- The tubular case round the electronics of an aircraft vacuum transducer. It joins the front body to the end plate and keeps damp out for life.
- Datum: its rear end; forward is positive.
- End plate, 316L: 25.4 mm across, with a 23.75 mm spigot reaching to 2 mm.
- Front body, 316L: a 25.4 mm shoulder at 48 mm, with a 23.75 mm spigot reaching back to 42 mm.
- It slides over a plastic ring, 22.7 mm across, and carries a 0.2 mm insulating film inside.
- Load: 100 N sideways on a plug, 33.3 mm behind the datum, with the front body held.
- Outside limit 28 mm. The whole unit may weigh 250 g.
- -40 to +70 °C; 1,000 a year.

Two 316L neighbours and a seal for life lead to the same steel and a laser weld at each end. Boring a 48 mm tube from bar would turn most of it into swarf, so the sleeve is skimmed from thin-walled DN 20 pipe to 25.4 mm.

The worst bending is at the front seam: 100 N x 81.3 mm = 8.1 N m. A weld 0.4 mm deep carries that at about 42 MPa. The wall can therefore be thin, and 1 mm keeps the mass near 28 g.

Each end has a seat, 23.8 mm across and 6.5 mm deep, which leaves 0.8 mm of wall at the seam. Both seats are alike, so the sleeve fits either way round. A 0.8 mm taper leads from each seat into the 23.4 mm bore and guides the plastic ring in.

The outer edges have 0.15 mm chamfers at the seams.

The model, in FreeCAD:

```python
"""Sleeve."""

import FreeCAD as App
import Part
from FreeCAD import Vector

SEAM_EDGE = 0.15
CASE_D = 25.4
SLEEVE_L = 48
SLEEVE_BORE, SEAT_D, SEAT_L, SEAT_LEAD = 23.4, 23.8, 6.5, 0.8  # weld seats, which lead the spacer into the bore


def land(d, z0, z1, start=0, end=0):
    """A length of one diameter with its two chamfers; in a bore they are negative."""
    corners = [(d - 2 * start, z0), (d, z0 + abs(start)), (d, z1 - abs(end)), (d - 2 * end, z1)]
    return list(dict.fromkeys(corners))


SLEEVE_OUT = land(CASE_D, 0, SLEEVE_L, SEAM_EDGE, SEAM_EDGE)
SLEEVE_IN = (land(SEAT_D, 0, SEAT_L) + land(SLEEVE_BORE, SEAT_L + SEAT_LEAD, SLEEVE_L - SEAT_L - SEAT_LEAD)
             + land(SEAT_D, SLEEVE_L - SEAT_L, SLEEVE_L))


def half_section(outside, inside):
    """The face between two profiles."""
    corners = outside + inside[::-1]
    points = [Vector(d / 2, 0, z) for d, z in corners]
    return Part.Face(Part.makePolygon(points + points[:1]))


result = half_section(SLEEVE_OUT, SLEEVE_IN).revolve(Vector(0, 0, 0), Vector(0, 0, 1), 360)
Part.show(result)
```
